Three upright pins on this bar push a sheet's edge to square it. From the middle pin, x runs along the row and y away from the sheet. The pins stand at x 0 and ±552, each on an M12 screw from below. The bar rides on two 25 mm shafts along y, at x −226 and 384, on bought ball bush blocks, 76 mm wide and 67 mm long, with four M8 threads on 54 × 50 mm and 1,570 N static rating. The sheet bears 117 mm above the blocks' tops. A cylinder pulls with 633 N on a lug at x 0, y −70, 43 mm below them. Fixed parts cross the shafts at y −85 when the pins are shut and at y 153 when they are open. One end pin may take the whole force, and should then yield less than 1 mm by the bar's twist. 30 a year.

An end pin bearing alone turns the bar with 633 N × 0.552 m = 350 N m. One block on each shaft couldn't hold that, so each gets two, at y −45 and 115. They clear the fixed parts by 6.5 and 4.5 mm, which is as far apart as the stroke allows. Each block then bears 633 × 552 / (2 × 160) = 1,092 N sideways and up to 633 × 160 / 160 = 633 N upright, together 1,262 N.

The sheet's push also twists the bar, with 633 N × 0.110 m = 70 N m over the 289 mm from the end pin to the nearest block. An 80 × 15 mm section yields 0.35 mm at the sheet. At 8 mm thick it would yield over 2 mm.

So the bar is 15 mm S235, laser cut in one piece. It widens to 76 × 232 mm over each pair of blocks, and a tongue of the same width reaches out to the cylinder's lug.

The part in CadQuery (millimetres):

```python
"""Pusher bar."""

import cadquery as cq

CLEAR = {3: 3.4, 4: 4.5, 5: 5.5, 6: 6.6, 8: 9, 10: 11, 12: 13.5, 20: 22}


def row(count, pitch, middle=0):
    return [middle + (k - (count - 1) / 2) * pitch for k in range(count)]


def corners(dx, dy, x=0, y=0):
    return [(u, v) for u in row(2, dx, x) for v in row(2, dy, y)]


TABLE_X = 945
CHAIN_PITCH = 9.525
LOOP_SPAN = 14.5
ROLLER_PITCH = LOOP_SPAN * CHAIN_PITCH
PIN_X = row(3, 4 * ROLLER_PITCH, TABLE_X + 5 * ROLLER_PITCH)
SHAFT_X = (1410, 2020)
SLIDER_W = 76
SLIDER_SEAT = 72
SLIDER_HOLES = corners(54, 50)
PUSHER_SLIDERS = (-45, 115)
BAR_W = 80
BAR_T = 15
PUSHER_REACH = 70

reach = -PUSHER_REACH
sliders = PUSHER_SLIDERS

middle = PIN_X[1]
bar = (
    cq.Workplane("XY")
    .rect(PIN_X[2] - PIN_X[0] + BAR_W, BAR_W)
    .extrude(BAR_T)
    .pushPoints([(0, reach / 2)])
    .rect(SLIDER_W, abs(reach))
    .extrude(BAR_T)
    .pushPoints([(x - middle, sum(sliders) / 2) for x in SHAFT_X])
    .rect(SLIDER_W, sliders[1] - sliders[0] + SLIDER_SEAT)
    .extrude(BAR_T)
    .edges("|Z")
    .fillet(8)
)
bar = (
    bar.faces(">Z")
    .workplane(origin=(0, 0, BAR_T))
    .pushPoints([(x - middle, 0) for x in PIN_X])
    .hole(CLEAR[12])
    .pushPoints([(x + u - middle, y + v) for x in SHAFT_X for y in sliders for u, v in SLIDER_HOLES])
    .hole(CLEAR[8])
)

result = bar
```
